- Holds a 360 g filament feeder on a 3D printer's frame, clamped between the feeder's motor and its housing.
- Datum: motor shaft axis at the motor's face; x right, y up, z toward the housing.
- Motor: 42.3 mm square, from z = 0 back to −40; M3 screws at x, y = ±15.5.
- Housing: its back lies at z = 2.5. A 25.6 mm spigot on the axis passes through to the motor.
- Frame: flat, at y = −22.7, with M3 threads at x = ±28 and z = −2, −17 and −32.
- Load: a thumb pushes the feeder sideways with 80 N at y = 44.
- The motor's case reaches 80 °C. The feeder should stay light.
- 50,000 a year.

The thumb's push gives 80 × 66.7 = 5.3 N m at the frame, or about 95 N on each row of screws. That is little enough for moulded PA6-GF30, which also stands the motor's heat.

The front plate fills the 2.5 mm between motor and housing. Its 26 mm opening clears the spigot by 0.2 mm all round. Two gussets beside the motor tie plate to foot, so neither has to be thick. They taper from about 2.4 mm at the plate to 1.6 mm at the rear, because the part is drawn along the motor's axis.

Under the motor the sole is only 1 to 1.4 mm thick, since the frame lies 1.55 mm below the motor. The flanges outside the gussets carry the screws and are up to 2.6 mm thick. Their 4 mm holes give M3 screws 0.5 mm of adjustment each way. A slide forms the holes and the flat sole.

CAD program (CadQuery, mm):

```python
"""Bracket."""

import cadquery as cq

DRAFT = 0.6
EDGE = 0.3  # the cut for the foot's holes runs this far past the flange
MOTOR_PITCH = 31
HALF = MOTOR_PITCH / 2
MOTOR_HOLES = [(x, y) for x in (-HALF, HALF) for y in (-HALF, HALF)]
BACK = 2.5  # bracket's front, body's back
BRACKET_W, BRACKET_TOP, GUSSET_T, GUSSET_TOP = 48.6, 21.3, 2, 20
BRACKET_HOLE = 26  # passes the body's spigot
FOOT_W, FOOT_LENGTH, FOOT_T, FOOT_UNDER, FOOT_R, SOLE_T = 65, 39, 2.6, -22.7, 1.5, 1
FOOT_HOLE, FOOT_ROWS, FOOT_PITCH = 4, 56, 15
CLEAR_D = 3.4


def level(z):
    return cq.Workplane("XY", origin=(0, 0, z))


def foot_holes():
    return (
        cq.Workplane("XZ", origin=(0, FOOT_UNDER, BACK - FOOT_LENGTH / 2))
        .rarray(FOOT_ROWS, FOOT_PITCH, 2, 3)
        .circle(FOOT_HOLE / 2)
        .extrude(-(FOOT_T + EDGE))
    )


side, rear, flange = BRACKET_W / 2, BACK - FOOT_LENGTH, FOOT_UNDER + FOOT_T

bracket = (
    level(BACK)
    .moveTo(-FOOT_W / 2, FOOT_UNDER - 1)
    .lineTo(FOOT_W / 2, FOOT_UNDER - 1)
    .lineTo(FOOT_W / 2, flange)
    .lineTo(side + 1, flange)
    .tangentArcPoint((-1, 1), relative=True)
    .lineTo(side, BRACKET_TOP)
    .lineTo(-side, BRACKET_TOP)
    .lineTo(-side, flange + 1)
    .tangentArcPoint((-1, -1), relative=True)
    .lineTo(-FOOT_W / 2, flange)
    .close()
    .extrude(-FOOT_LENGTH, taper=DRAFT)
)

# the sole is flat and square to the plate
below = cq.Workplane("XZ", origin=(0, FOOT_UNDER, 0)).rect(2 * FOOT_W, 4 * FOOT_LENGTH).extrude(5)
bracket = bracket.cut(below)

# room for the motor, between the gussets
room = (
    level(rear)
    .polyline([
        (GUSSET_T - side, FOOT_UNDER + SOLE_T),
        (side - GUSSET_T, FOOT_UNDER + SOLE_T),
        (side - GUSSET_T, 2 * BRACKET_TOP),
        (GUSSET_T - side, 2 * BRACKET_TOP),
    ])
    .close()
    .extrude(-rear, taper=DRAFT)
)
bracket = bracket.cut(room)

# slope of the gussets
slope = (
    cq.Workplane("ZY")
    .polyline([(0, GUSSET_TOP), (0, BRACKET_TOP), (rear, BRACKET_TOP), (rear, flange)])
    .close()
    .extrude(FOOT_W, both=True)
)
bracket = bracket.cut(slope)

bracket = (
    bracket.edges("|Y")
    .filter(lambda e: abs(e.Center().x) > FOOT_W / 2 - 1)
    .fillet(FOOT_R)
)

bracket = (
    bracket
    .cut(level(0).circle(BRACKET_HOLE / 2).extrude(BACK))
    .cut(level(0).pushPoints(MOTOR_HOLES).circle(CLEAR_D / 2).extrude(BACK))
    .cut(foot_holes())
)

result = bracket
```
